- Closes the underside of a drone's hollow front arm, and holds that corner off the ground.
- 100,000 a year; grass, grit and hard landings.
- Datum: the arm's fold axis; x outboard, y along the arm, z from the arm's underside.
- Arm: flanks at x -4.1 and 5.4, walls 1.1; round motor pod, 18.1 across, at (3.7, 76.5). Its two fixing bosses end at z +1, at (1.15, 18) and (3.7, 81.9).
- The motor above draws cooling air through the pod.
- Light at (0.65, 59.5): lens 3.4 x 6 shining down, its flange 1.2 thick on the lid; circuit board 6 x 11, underside at z +2.15.
- Ground at z -31.1 with the arm open.
- Folded, a hull lug lies at z -12.5 and below, reaching y 73.5 beside the hull and y 68 outboard.
- The hull's shoulder, which carries the hinge, has its top at z -0.2 and reaches y 12 under the folded arm.
- Load: 20 N at the ground, upward or sideways.

Lid and leg are one moulding, which saves a joint just where the landing load enters. The leg stands under the pod, from y 74 on, so it passes behind the hull lug when the arm folds.

It tapers from 4.3 x 6.5 mm to 2.6 x 4 at the tip. A full 20 N sideways at the tip bends it to about 31 MPa, which suits 30 % glass-filled nylon. Its root has a radius of 0.6 mm, as a sharp corner would be a notch just where the load enters. The same load sets the thickness of the lid: pushed inboard, the leg bends it along a line through the nearest air slot and the pod's screw well, where 7.8 mm of lid is left, not counting the pad round the screw. At 1.6 mm thick, the lid would take 20 x 30.3 = 606 N mm there at about 180 MPa, and this nylon when moist breaks near 110. Under the pod it is therefore 3 mm thick, grown downward; the moment is then 20 x 29.6 = 592 N mm and the stress about 51 MPa. This adds about 0.4 g. The top of the leg is hollow, 13 mm deep from the lid's upper face, so that no thick lump sits at the lid. Below the hollow the leg is solid, up to 3.7 x 5.6 mm, so it can sink there and sets the cooling time. The 3 mm lid cools almost as slowly.

The lid is 1.6 mm thick, but for the 3 mm under the pod, and follows the arm's outline 0.08 mm inside it. Two pads rise to the arm's bosses and hold the screw heads in wells. The lens drops into a window with 0.05 mm round it, and two ledges carry the light board. Three slots of 1.6 x 7 mm under the motor let the air through.

The part in build123d (millimetres):

```python
"""Front cover left.

The origin is on the fold axis at the arm's top, 7.5 above the brief's z = 0.
The functions draw the right-hand cover, with outboard at +x; the result is its mirror image, with outboard at -x.
"""

import functools
import math
from build123d import *

SIDES = (1, -1)
WALL = 1.1
DRAFT = 0.6
SMALL_CLEAR = 1.6
SMALL_WELL = 3.0
DECK_Z = 30.9
ROOT_R = 5.4
FRONT_ARM = dict(inner=-4.1, outer=ROOT_R, motor=(3.7, 76.5))
ARM_TOP, ARM_DEPTH, COVER = 7.7, 7.5, 1.6  # height of the arm's top over the hull's face under the hinge, depth of the arm, thickness of the lid
FLANK_END = 6.5
COVER_Y = 13.5
POD = 18.1
COVER_SCREW_Y, POD_SCREW_Y, COVER_BOSS_Z = 18, 5.4, -6.5
LIGHT_BACK = 17
LENS_SIZE = (3.4, 6)
LIGHT_BOARD = (6, 11, 0.8)
LIGHT_Z = -5.35
LEG_X, LEG_Y, LEG_TIP_X, LEG_TIP_Y = (2.8, 7.1), (-2.5, 4), (3.1, 5.7), (-0.5, 3.5)  # from the motor's axis
LEG_LID, LEG_COVE = 3, 0.6  # thickness of the lid under the pod, which takes the leg's moment, and radius at the leg's root


def tan(angle):
    return math.tan(math.radians(angle))


def corners_rounded(face, points):
    for x, y, *r in points:
        if r and r[0] > 0:
            face = face.fillet_2d(r[0], [face.vertices().sort_by_distance((x, y, 0))[0]])
    return face


def polygon(points, side=1):
    """Corners (x, y) or (x, y, radius); side -1 gives the left-hand one."""
    points = [(side * x, *rest) for x, *rest in points]
    turn = sum(a[0] * b[1] - b[0] * a[1] for a, b in zip(points, points[1:] + points[:1]))
    return corners_rounded(Face(Wire.make_polygon([p[:2] for p in (points if turn > 0 else points[::-1])])), points)


def rect(x0, x1, y0, y1, r=0):
    return polygon([(x0, y0, r), (x1, y0, r), (x1, y1, r), (x0, y1, r)])


def disc(d, x=0, y=0):
    return Face(Wire.make_circle(d / 2, Plane((x, y, 0))))


def prism(sketch, z0, z1, draft=0.0, on=Plane.XY):
    """The sketch, lying at z0 over the plane, drawn out to z1; with draft it narrows on the way."""
    solid = Solid.extrude(sketch, (0, 0, abs(z1 - z0)))
    if draft:
        solid = solid.draft([f for f in solid.faces() if abs(f.normal_at().Z) < 0.5], Plane.XY, draft)
    return (solid if z1 > z0 else solid.mirror(Plane.XY)).moved(on.offset(z0).location)


def pad(sketch, z0, z1, draft=0.0, on=Plane.XY):
    add(prism(sketch, z0, z1, draft, on))


def pocket(sketch, z0, z1, draft=0.0, on=Plane.XY):
    add(prism(sketch, z0, z1, draft, on), mode=Mode.SUBTRACT)


def screw_well(x, y, mouth, seat, top, well=SMALL_WELL, clear=SMALL_CLEAR, on=Plane.XY):
    """A well for a screw's head from mouth to seat, and its clearance hole on to top."""
    pocket(disc(well + 2 * abs(seat - mouth) * tan(DRAFT), x, y), mouth, seat, DRAFT, on)
    pocket(disc(clear, x, y), seat, top, on=on)


def arm_plan(inner, outer, motor, start, inset=0.0):
    with BuildSketch() as plan:
        add(rect(inner + inset, outer - inset, start, motor[1] - 3))
        add(disc(POD - 2 * inset, *motor))
    return plan.sketch.face()


def cover_screws(inner, outer, motor):
    return [((inner + outer) / 2 + 0.5, COVER_SCREW_Y), (motor[0], motor[1] + POD_SCREW_Y)]


def light_place(inner, outer, motor):
    return (inner + outer) / 2, motor[1] - LIGHT_BACK


def air_slot(x, y, length):
    return rect(x - 0.8, x + 0.8, y - length / 2, y + length / 2, 0.7)


def arm_cover(inner, outer, motor, leg=0.0):
    """The lid under an arm, with the cap of its pod."""
    top, bottom = -ARM_DEPTH, -ARM_DEPTH - COVER
    under = top - LEG_LID if leg else bottom  # underside of the lid at the pod
    lx, ly = light_place(inner, outer, motor)
    with BuildPart() as cover:
        pad(arm_plan(inner, outer, motor, COVER_Y, 0.08), top, bottom)
        chamfer(cover.faces().sort_by(Axis.Z)[0].edges(), 0.4)
        if leg:  # thicker under the pod
            pad(disc(POD - 0.4, *motor), top, under)
            chamfer(cover.faces().sort_by(Axis.Z)[0].edges(), 0.2)
        pad(rect(inner + WALL + 0.15, outer - WALL - 0.15, FLANK_END + 0.5, COVER_Y + 1.5), top, top + 1.2)
        for x, y in cover_screws(inner, outer, motor):
            pad(disc(4.6, x, y), top, COVER_BOSS_Z)
            screw_well(x, y, under, COVER_BOSS_Z - 1, COVER_BOSS_Z, SMALL_WELL - 0.1)
        pocket(rect(lx - LENS_SIZE[0] / 2 - 0.05, lx + LENS_SIZE[0] / 2 + 0.05, ly - LENS_SIZE[1] / 2 - 0.05, ly + LENS_SIZE[1] / 2 + 0.05, 1.5), bottom, top)
        for x in (-5.6, -2.7, 0.2):  # air for the motor
            pocket(air_slot(motor[0] + x, motor[1] - 1.2, 7), under, top)
        for t in SIDES:  # ledges of the light board
            y = ly + t * (LIGHT_BOARD[1] / 2 - 0.5)
            pad(rect(lx - LIGHT_BOARD[0] / 2, lx + LIGHT_BOARD[0] / 2, y - 0.5, y + 0.5), top, LIGHT_Z)
        if leg:
            mx, my = motor
            ends = [(under, LEG_X, LEG_Y), (-leg, LEG_TIP_X, LEG_TIP_Y)]
            loft([Plane.XY.offset(z) * rect(mx + xs[0], mx + xs[1], my + ys[0], my + ys[1], 0.7) for z, xs, ys in ends], ruled=True)
            fillet(cover.edges().filter_by(lambda e: abs((e @ 0.5).Z - under) < 0.01 and (e @ 0.5).X > mx + LEG_X[0] - 0.1), LEG_COVE)  # the leg's root
            pocket(rect(mx + LEG_X[0] + 1.1, mx + LEG_X[1] - 1.3, my + LEG_Y[0] + 1.6, my + LEG_Y[1] - 1.2, 0.6), top, top - 13, 1)
    return cover.part


@functools.cache
def make_front_cover_right():
    return arm_cover(**FRONT_ARM, leg=DECK_Z + ARM_TOP)


part = make_front_cover_right()

with BuildPart() as other:
    add(part)
    mirror(about=Plane.YZ, mode=Mode.REPLACE)

result = other.part
```
